- Front panel of a cleaning robot's hood; it carries two depth cameras.
- Datum: robot centre line, height above the floor, and y (front is negative).
- It fills a pear-shaped opening in a domed plastic skin 4 mm thick: radius 112 at height 828, narrowing to two top corners of radius 26, 108 wide over both circles, with a flat top 56 wide at height 966. It is fixed from inside, and its face must continue the dome.
- Upper camera: window 58 × 22 at y −901, height 942, looking level. Two screws, 84 mm apart, 27 mm behind the window.
- Lower camera: the same window at y −966, height 872, looking 40° down at the floor. A separate cradle, bonded in, holds it.
- Neither view may be blocked; the lower lens needs shelter from drips.
- Painted to match the hood. 300 a year.

The panel needs a flush face, a flange, screw bosses and a hooded window with crisp edges. A formed sheet cannot give those on both sides, so I mould it in ABS with 3 mm walls, opening front to back.

A flange laps behind the skin and is bonded there: by 8 mm at the upper camera's depth, and by about 7 mm at the lower nose, where draft narrows it. The gap round the edge is 0.6 mm at the upper camera's depth. Draft opens it to about 1.8 mm toward the lower nose, which shows as a slightly wider line.

The upper camera looks along the mould's opening direction, so its recess and its two bosses are moulded straight in. The skin stands about 14 mm ahead of the window, so a recess with only 1.5° of draft would block part of the view: a lens 20 mm off the middle would see about 35° outward, and depth cameras commonly need about 43°. Both sides therefore flare 45° from the window's edge, which clears that view wherever the lens sits. This widens the mouth from 59 to about 86 mm at the window's mid-height, and to about 104 mm just above the lower lip, where the skin stands further forward and the panel is over 130 mm wide. Downward, a lip with draft alone would leave only 28° from the window's middle, and such cameras commonly need about 29°. The lip therefore slopes 10° down from the window's edge, which opens the view to about 31°, where the brow below begins.

The lower one is tilted 40°. Bosses for it would lock the part in the mould, which is why they are left to the cradle. Here there is only a hollow brow over the window: its face is square to the camera's view, and its top keeps drips off.

Below the cameras are a shallow ring groove and a 96 × 8 mm slot.

The model, in CadQuery:

```python
"""Hatch. The pear-shaped panel that carries both depth cameras; its flange is bonded behind the hood."""

import math
import cadquery as cq

SIDES = (1, -1)
AHEAD = (0, -1, 0)
NOSE_Y = -1025
WAIST_Y = -250
HOOD_WALL = 4
HOOD = [(630, 453, -1010, 244, 5.0, 5.6), (720, 449, -999, 222, 4.9, 5.4), (800, 445, -982, 198, 4.7, 5.2), (870, 440, -957, 173, 4.4, 5.0),
        (940, 432, -916, 146, 4.1, 4.8), (1000, 417, -863, 120, 3.7, 4.7), (1050, 380, -792, 92, 3.3, 4.4), (1090, 305, -695, 52, 3.0, 4.0),
        (1112, 222, -595, -2, 2.8, 3.6), (1124, 150, -510, -60, 2.7, 3.3)]
HOOD_FACET = [(630, -150, 7), (760, -120, 6), (880, -70, 3), (980, -30, 0), (1130, -30, 0)]  # z, y of the step, its depth
HATCH_Z, HATCH_R, HATCH_TOP, HATCH_TOP_W, HATCH_TOP_R = 828, 112, 966, 108, 26
MOULD_WALL, DRAFT, BOSS_D, BOSS_HOLE = 3, 1.5, 6, 2.3
HATCH_GAP, HATCH_LAP, HATCH_DRAFT, HATCH_GROOVE = 0.6, 8, 0.7, (3, 1)
POD = (102, 66)
POD_Z = 886
POD_BROW = 18
CAMERA_TILT = 40
HATCH_DISC_Z, HATCH_DISC_D, HATCH_SLOT_Z, HATCH_SLOT = 796, 126, 778, (96, 8)
CAMERA_EYES = [(-901, 942), (-966, 872)]  # y and z of each window
CAMERA_WINDOW, CAMERA_NOSE, CAMERA_SCREW_X = (58, 22), 27, 42
WELL_FLARE = (45, 10)  # degrees by which the upper camera's recess opens to each side, and downward


def cos(degrees):
    return math.cos(math.radians(degrees))


def sin(degrees):
    return math.sin(math.radians(degrees))


def eased(rows, count):
    """Rows at even steps, on curves that pass through the given ones and never overshoot them."""
    steps = [math.hypot(b[0] - a[0], max(abs(v - u) for u, v in zip(a[1:4], b[1:4]))) for a, b in zip(rows, rows[1:])]
    rates = [[(v - u) / h for u, v in zip(a, b)] for a, b, h in zip(rows, rows[1:], steps)]
    slopes = [rates[0], *([2 * p * q / (p + q) if p * q > 0 else 0 for p, q in zip(a, b)] for a, b in zip(rates, rates[1:])), rates[-1]]
    out = []
    for i in range(count):
        s, k = i * sum(steps) / (count - 1), 0
        while k < len(steps) - 1 and s > steps[k]:
            s, k = s - steps[k], k + 1
        t, h = s / steps[k], steps[k]
        out.append([(1 + 2 * t) * (1 - t) ** 2 * a + t * (1 - t) ** 2 * h * p + t * t * (3 - 2 * t) * b + t * t * (t - 1) * h * q for a, b, p, q in zip(rows[k], rows[k + 1], slopes[k], slopes[k + 1])])
    return out


def between(table, at):
    """The row of a table at a value of its first column."""
    a, b = next(((a, b) for a, b in zip(table, table[1:]) if at <= b[0]), table[-2:])
    return [u + (v - u) * (at - a[0]) / (b[0] - a[0]) for u, v in zip(a, b)]


def ring(row, facet, count):
    """Points round one level of a dome, from straight ahead."""
    z, half, front, rear, full_front, full_rear = row
    points = []
    for k in range(count):
        c, s = -cos(360 * k / count), sin(360 * k / count)
        power, depth = (full_front, WAIST_Y - front) if c < 0 else (full_rear, rear - WAIST_Y)
        r = (abs(s) ** power + abs(c) ** power) ** (-1 / power)
        x, y = half * r * s, WAIST_Y + depth * r * c
        if facet:
            _, step_y, dip = between(facet, z)
            x -= math.copysign(dip, x) * (1 - math.tanh((y - step_y) / 35)) / 2 * math.exp(-((y - step_y) / 300) ** 2) * abs(s)
        points.append(cq.Vector(x, y, z))
    return points


def dome(rows, wall, levels, count, facet=None):
    """A smooth solid through level sections, a wall inside them: each point moves in along the skin's normal."""
    grid = [ring(row, facet, count) for row in eased(rows, levels)]
    wires = []
    for i, level in enumerate(grid):
        below, above = grid[max(i - 1, 0)], grid[min(i + 1, levels - 1)]
        points = [p - (level[(k + 1) % count] - level[k - 1]).cross(above[k] - below[k]).normalized() * wall for k, p in enumerate(level)]
        if i in (0, levels - 1):
            points = [cq.Vector(p.x, p.y, level[0].z - wall * (i > 0)) for p in points]
        wires.append(cq.Wire.assembleEdges([cq.Edge.makeSpline(points, periodic=True, parameters=list(range(count + 1)))]))
    return cq.Workplane(obj=cq.Solid.makeLoft(wires))


def hood_dome(wall):
    return dome(HOOD, wall, 18, 64, HOOD_FACET)


def hatch_outline(y, grow):
    """The pear of the hatch, seen from the front."""
    x, z = HATCH_TOP_W / 2 - HATCH_TOP_R, HATCH_TOP - HATCH_TOP_R
    turn = math.degrees(math.atan2(z - HATCH_Z, x) - math.acos((HATCH_R - HATCH_TOP_R) / math.hypot(x, z - HATCH_Z)))
    r, top_r, middle = HATCH_R + grow, HATCH_TOP_R + grow, (turn + 90) / 2
    low = (r * cos(turn), HATCH_Z + r * sin(turn))
    high = (x + top_r * cos(turn), z + top_r * sin(turn))
    shoulder = (x + top_r * cos(middle), z + top_r * sin(middle))
    return (
        cq.Workplane("XZ", origin=(0, y, 0))
        .moveTo(*low)
        .lineTo(*high)
        .threePointArc(shoulder, (x, z + top_r))
        .lineTo(-x, z + top_r)
        .threePointArc((-shoulder[0], shoulder[1]), (-high[0], high[1]))
        .lineTo(-low[0], low[1])
        .threePointArc((0, HATCH_Z - r), low)
        .close()
        .val()
    )


def hatch_prism(grow, draft=0.0):
    """The pear drawn through the hood's nose; with draft it narrows toward the front."""
    front, rear, middle = NOSE_Y, NOSE_Y + 200, CAMERA_EYES[0][0]
    return cq.Workplane(obj=cq.Solid.makeLoft([hatch_outline(y, grow + (y - middle) * sin(draft)) for y in (front, rear)], True))


def rounded_face(width, height, r, y=0.0, z=0.0):
    return cq.Sketch().rect(width, height).vertices().fillet(r).moved(cq.Location((0, y, z)))


def tapered(origin, size, r, z0, z1, grow=0.0):
    """A rounded block with draft, its z ahead: it has its size at z0, and widens toward z1."""
    spread = abs(z1 - z0) * sin(DRAFT) / cos(DRAFT)
    sections = [rounded_face(size[0] + 2 * g, size[1] + 2 * g, r + g, z=z) for z, g in ((z0, grow), (z1, grow + spread))]
    return cq.Workplane("XZ", origin=origin).placeSketch(*sections).loft(ruled=True)


def screw_boss(origin, length):
    """Its face is at the origin, and its root lies ahead."""
    return cq.Workplane(obj=cq.Solid.makeCone(BOSS_D / 2, BOSS_D / 2 + length * sin(DRAFT) / 2, length, cq.Vector(*origin), cq.Vector(*AHEAD)))


CAMERAS = [cq.Plane((0, y, z), (1, 0, 0), (0, -cos(tilt), -sin(tilt))) for (y, z), tilt in zip(CAMERA_EYES, (0, CAMERA_TILT))]


def camera_well(wall):
    """The recess in front of the upper camera, grown by a wall; from the window's edge its sides and its lower lip open clear of the view."""
    side, lip, draft = (sin(a) / cos(a) for a in (*WELL_FLARE, DRAFT))
    edge = -wall * sin(WELL_FLARE[0] / 2) / cos(WELL_FLARE[0] / 2)  # the mitre that keeps the flared wall even
    grow = 0.3 + wall
    neck = grow + (edge + MOULD_WALL) * draft
    rows = [(-MOULD_WALL, grow, grow, grow), (edge, neck, neck, neck), (40, *(neck + (40 - edge) * slope for slope in (side, lip, draft)))]  # z, growth to each side, down, up
    sections = [rounded_face(CAMERA_WINDOW[0] + 2 * out, CAMERA_WINDOW[1] + down + up, 3 + grow, (up - down) / 2, z) for z, out, down, up in rows]
    return cq.Workplane(CAMERAS[0]).placeSketch(*sections).loft(ruled=True)


def camera_pod(wall):
    """The brow over the lower camera, a wall inside its skin; its face looks down at the floor."""
    block = tapered((0, CAMERA_EYES[1][0], POD_Z), POD, 7, 15, -50, -wall)
    brow = POD_BROW - wall
    limit = (
        cq.Workplane(CAMERAS[1])
        .workplane(offset=-100)
        .moveTo(0, (brow - 100) / 2)
        .rect(200, brow + 100)
        .extrude(100 + MOULD_WALL / 2 - wall)
    )
    return block.intersect(limit)


front, inside, mid_skin = cq.Workplane("XZ", origin=(0, NOSE_Y, 0)), hood_dome(HOOD_WALL + MOULD_WALL), hood_dome(MOULD_WALL / 2)
(groove_w, groove_depth), bosses = HATCH_GROOVE, [(s * CAMERA_SCREW_X, CAMERA_EYES[0][0] + CAMERA_NOSE, CAMERA_EYES[0][1]) for s in SIDES]
floor_window = tapered((0, *CAMERA_EYES[1]), (CAMERA_WINDOW[0], CAMERA_WINDOW[1] * cos(CAMERA_TILT) + MOULD_WALL * sin(CAMERA_TILT)), 1.5, -14, 14, 0.3)
groove = (
    front.center(0, HATCH_DISC_Z)
    .circle((HATCH_DISC_D + groove_w) / 2)
    .circle((HATCH_DISC_D - groove_w) / 2)
    .extrude(-120)
    .cut(hood_dome(groove_depth))
)
slot = front.placeSketch(rounded_face(*HATCH_SLOT, 3.5, HATCH_SLOT_Z)).extrude(-80)
screw_holes = (
    cq.Workplane(CAMERAS[0])
    .workplane(offset=-CAMERA_NOSE)
    .pushPoints([(s * CAMERA_SCREW_X, 0) for s in SIDES])
    .circle(BOSS_HOLE / 2)
    .extrude(9)
)

hatch = (
    hood_dome(0)
    .intersect(hatch_prism(-HATCH_GAP, HATCH_DRAFT))
    .union(hood_dome(HOOD_WALL + 0.1).intersect(hatch_prism(HATCH_LAP, HATCH_DRAFT)))
    .cut(inside)
    .cut(hood_dome(MOULD_WALL).intersect(hatch_prism(-HATCH_GAP - MOULD_WALL, HATCH_DRAFT)))
    .cut(groove)
    .cut(slot)
)
for solid in (camera_well(MOULD_WALL - 0.5), *(screw_boss(origin, 60) for origin in bosses)):
    hatch = hatch.union(solid.intersect(mid_skin))
hatch = (
    hatch.union(camera_pod(0).cut(mid_skin))
    .cut(camera_well(0))
    .cut(camera_pod(MOULD_WALL))
    .cut(floor_window)
    .cut(screw_holes)
)

result = hatch
```
